- Job: guides the sprung drive axle of a 30 kg indoor robot up and down, and holds two plates apart.
- Bearing: a linear ball bush for a 12 mm h6 shaft, 57 mm long. Its balls run directly on this part, ±10 mm about the middle position.
- Plates: two 5 mm aluminium plates, one at each end, inner faces 140 mm apart. Both can be drilled, and are reached from outside.
- Load: two posts share one wheel, whose tread is 48 mm outboard. With the whole robot on that tread and the motor at its peak, each post takes a bending moment of up to 9 N m.
- Dry rooms, some dust.
- 400 a year.

Rolling balls would dent soft steel, so the post is cut from hardened and ground shaft. It is bought at 12 mm h6 and needs no work on its running surface.

The length is the plates' distance, 140 mm, with both ends faced square so that the post is also the spacer. At 9 N m the bending stress is 9,000/170 = 53 MPa, which is low for this steel.

Each end has an M6 thread 15 mm deep in the soft core. It leaves 3 mm of wall all round, so the cutter stays clear of the hard skin. A 16 mm screw through a 5 mm plate engages 11 mm, nearly two diameters. The core drill goes 3 mm deeper for the tap.

A 0.5 mm chamfer on both ends lets the bush slide on without harming its seals.

CAD program (CadQuery, mm):

```python
"""Guide post."""

import cadquery as cq

PITCH = {2.5: 0.45, 3: 0.5, 4: 0.7, 5: 0.8, 6: 1}  # ISO 261 coarse
LEAD_IN = 0.5
GUIDE_D = 12
POST_L = 140
POST_THREAD = 15


def tapped(part, m, depth, faces):
    """The part with a blind thread in each face, its core drilled three pitches deeper."""
    for face in faces:
        part = (
            part.faces(face)
            .workplane(origin=(0, 0, 0))
            .cboreHole(m - PITCH[m], m, depth, depth + 3 * PITCH[m])
        )
    return part


d = GUIDE_D

post = cq.Workplane("XY").circle(d / 2).extrude(POST_L).edges("%CIRCLE").chamfer(LEAD_IN)
post = tapped(post, 6, POST_THREAD, [">Z", "<Z"])

result = post
```
